Rotor vibration blurs pictures, so a drone's payload rails should not touch metal where they are hung. We need the soft part between rail and hanger.

- Rail: round, 12 mm outside, smooth, pushed through by hand at assembly.
- Hanger: a 5 mm thick aluminium ring with a 15 mm bore.
- Datum: the common axis and the middle of the ring's thickness.

The part must stay in the ring while the rail goes in, and then grip the rail well enough that it does not slide out by itself. Load is 43 N downward at each ring, twice that in a hard landing. It lives outdoors, in sun, dust and damp. Four go on each drone, so 1,200 a year.

Sun and damp point to EPDM, which stands both well. The part is a short spool, round about one axis, moulded in rubber.

Its neck is 15 mm across and 5 long, and fills the ring's bore. At each end a lip, 17 mm across and 1.5 thick, stands 1 mm proud of the bore all round. That holds the spool while the rail is pushed through, yet it is low enough to squeeze in by hand. The lips' edges are rounded by 0.5 mm.

The bore is 11.5 mm, half a millimetre under the rail. The wall is 1.75 mm as moulded and 1.5 with the rail in, a squeeze of 14 per cent. That squeeze is all that holds the rail lengthwise, so its grip under vibration has to be tested. The whole spool is 8 mm long.

CAD program (FreeCAD, mm):

```python
"""Grommet."""

import FreeCAD as App
import Part
from FreeCAD import Vector

RAIL_D = 12
HANGER_T = 5
HANGER_BORE = 15
GROMMET_D, GROMMET_LIP, GROMMET_GRIP = 17, 1.5, 0.5  # the rail squeezes the wall by 14%

edge, face = GROMMET_LIP / 3, HANGER_T / 2 + GROMMET_LIP


def lip(z):
    """A lip with rounded rims, its underside at height z."""
    disc = Part.makeCylinder(GROMMET_D / 2, GROMMET_LIP, Vector(0, 0, z))
    rims = [e for e in disc.Edges if isinstance(e.Curve, Part.Circle)]
    return disc.makeFillet(edge, rims)


grommet = Part.makeCylinder(HANGER_BORE / 2, HANGER_T, Vector(0, 0, -HANGER_T / 2))
grommet = grommet.multiFuse([lip(-face), lip(HANGER_T / 2)])
grommet = grommet.cut(Part.makeCylinder((RAIL_D - GROMMET_GRIP) / 2, 2 * face + 2, Vector(0, 0, -face - 1)))

result = grommet.removeSplitter()
Part.show(result)
```
